A valve actuator grips a neck 32 mm across and 16 mm high, with a collar 34 mm across from 2.6 to 5.6 mm above the neck's foot, and we need 50,000 a year of the clamp's fixed half. Measured from the neck's axis and foot, it stands against two feet with faces at y = 8.5, which have M5 threads at x = ±35, z = 8 and sockets 4 mm wide, 10 mm high and 7 mm deep, narrowing by 4° a side, at x = ±40.8, z = 8. The feet stand 55 mm apart, and outside x = ±44 the legs' edges reach y = 11. Two M5 screws at x = ±22.5, z = 8 draw a front jaw toward it with 5 kN each, their tips reaching y = 10.5; the clamp must hold at any angle round the neck and pass 1,000 N up or down, in damp rooms at 0 to 50 °C.

Two flat pads at 45° locate the neck at any angle. The screws' 10 kN presses each pad with 10 / (2 × cos 45°) = 7.1 kN. Friction alone should not have to carry the thrust, so a groove 3.2 mm high takes the 3 mm collar. Above the collar only the pads overlap it, by about 7 mm² each: 1,000 / (2 × 7) = 71 MPa, even if this jaw takes everything.

I die-cast it in A380, because pads, groove and pockets then come out of the tool and only the screw holes are drilled. Pockets from behind leave a 3.5 mm wall round the seat, which avoids a thick lump of metal.

The clamp threads are 11 mm deep, and the screws fill 8.5 mm of them. The face stops at y = 2, so the jaws cannot meet before they grip. Tapered pegs, 3 x 9.7 mm, enter the feet's sockets and set the height while the two fixing screws go in through 5.5 mm holes.

The model, in build123d:

```python
"""Rear jaw, drawn half a turn round the neck's axis from its place: y = -8.5 here meets the feet at y = 8.5."""

from math import cos, radians, tan
from build123d import *

CAST_WALL = 3
FLANGE_X = 45
LEG_Y = 11
FOOT_X = 27.5
FOOT_Y = 8.5
JAW_HEIGHT = 16
JAW_DEPTH = 32.5
JAW_GAP = 2
NECK_D = 32
CLAMP_X = 22.5
CLAMP_SEAT = 24.5
CLAMP_THREAD = 11
SEAT_LIP_D, SEAT_HOLLOW_D, SEAT_LIP = 32.6, 34.6, 1.5
JAW_SCREW_X, PEG_X, SEAT_WALL, NECK_COLLAR = 35, 40.8, 3.5, (2.5, 5.7)
CUT = Mode.SUBTRACT


def rect(x0, x1, y0, y1, r=0):
    return [(x0, y0, r), (x1, y0, r), (x1, y1, r), (x0, y1, r)]


def both_sides(half):
    return half + [(-x, *rest) for x, *rest in reversed(half)]


def outline(corners):
    with BuildSketch() as sketch:
        Polygon(*[c[:2] for c in corners], align=None)
        for x, y, *r in corners:
            if any(r):
                fillet(sketch.vertices().sort_by_distance((x, y, 0))[0], r[0])
    return sketch.face()


def pad(corners, start, end, draft=0, mode=Mode.ADD, plane=Plane.XY):
    """An outline extruded from start to end along the plane's normal; it narrows by the draft on its way."""
    way = plane.z_dir * (end - start)
    solid = Solid.extrude(plane.offset(start) * outline(corners), way)
    if draft:
        sides = [f for f in solid.faces() if abs(f.normal_at().dot(plane.z_dir)) < 0.5]
        solid = solid.draft(sides, Plane(plane.offset(start).origin, z_dir=way), draft)
    add(solid, mode=mode)


def turned(profile, places=((0, 0),), mode=Mode.ADD):
    """A profile of (diameter, z), revolved about an upright axis at each place."""
    corners = [(0, profile[0][1]), *[(d / 2, *rest) for d, *rest in profile], (0, profile[-1][1])]
    solid = Solid.revolve(Plane.XZ * outline(corners), 360, Axis.Z)
    with Locations(*places):
        add(solid, mode=mode)


def boss(d, start, end, places=((0, 0),), draft=0, mode=Mode.ADD):
    turned([(d, start), (d - 2 * abs(end - start) * tan(radians(draft)), end)], places, mode)


def hole(d, start, end, places=((0, 0),), draft=0):
    boss(d, start, end, places, draft, CUT)


def along_y(x, z):
    return Location((x, 0, z), (-90, 0, 0))


CLAMP_HOLES, JAW_HOLES = [[along_y(side * x, JAW_HEIGHT / 2) for side in (-1, 1)] for x in (CLAMP_X, JAW_SCREW_X)]


def jaw_casting():
    """Half of the clamp. Two pads at 45 degrees grip a valve neck of 32, and a groove takes its collar of 34 x 3."""
    middle, vee = JAW_HEIGHT / 2, NECK_D / 2 / cos(radians(45))
    with BuildPart() as part:
        pad(both_sides([(10, -JAW_DEPTH, 100), (30, 1.5 - JAW_DEPTH, 60), (41, 4 - JAW_DEPTH, 0.8), (FLANGE_X, -LEG_Y - 1, 0.5), (43.3, -LEG_Y - 1), (43, -FOOT_Y),
                        (FOOT_X - 0.3, -FOOT_Y), (FOOT_X - 1.3, -JAW_GAP, 0.8)]), 0, JAW_HEIGHT)
        pad(rect(-50, 50, 0, JAW_HEIGHT), JAW_GAP, JAW_DEPTH + 1, 0.9, Mode.INTERSECT, Plane.XZ)
        with BuildPart(mode=CUT):
            pad(rect(1, 29, 2.1, JAW_HEIGHT - 2.1, 1.8), JAW_DEPTH, CLAMP_SEAT, 8, plane=Plane.XZ)
            pad(rect(2.3, 16.8, 3.6, JAW_HEIGHT - 3.6, 1.5), CLAMP_SEAT, 11, 2.5, plane=Plane.XZ)  # cored deeper beside the screw
            pad(rect(JAW_SCREW_X - 4.9, JAW_SCREW_X + 4.9, 1.8, JAW_HEIGHT - 1.8, 2), JAW_DEPTH, FOOT_Y + CAST_WALL, 1.2, plane=Plane.XZ)
            mirror(about=Plane.YZ)
            hole(SEAT_HOLLOW_D + 2 * SEAT_WALL, 0, JAW_HEIGHT)
        with BuildPart(mode=CUT):  # the seat: hollow between its lips, with relieved corners
            boss(SEAT_LIP_D, 0, JAW_HEIGHT)
            boss(SEAT_HOLLOW_D, NECK_COLLAR[0], JAW_HEIGHT - SEAT_LIP)
            for side in (-1, 1):
                pad([(side * x, y) for x, y in ((8.5, 8.5 - vee), (8, -19), (19, 19 - vee))][::side], 0, JAW_HEIGHT, mode=CUT)
            boss(SEAT_HOLLOW_D, *NECK_COLLAR)
            pad(both_sides([(14.8, -6.5), (19, 0)]), 0, JAW_HEIGHT)
        with GridLocations(2 * PEG_X, 0, 2, 1):
            pad(rect(-1.5, 1.5, middle - 4.85, middle + 4.85, 1), FOOT_Y, FOOT_Y - 4, 4, plane=Plane.XZ)  # pegs line it up with the feet
    return part.part


with BuildPart() as part:
    add(jaw_casting())
    hole(4.2, -CLAMP_SEAT, 0, CLAMP_HOLES)
    hole(5, -JAW_GAP - CLAMP_THREAD, 0, CLAMP_HOLES)
    hole(5.5, -FOOT_Y - CAST_WALL, -FOOT_Y, JAW_HOLES)  # two screws into the feet carry the thrust

result = part.part
```
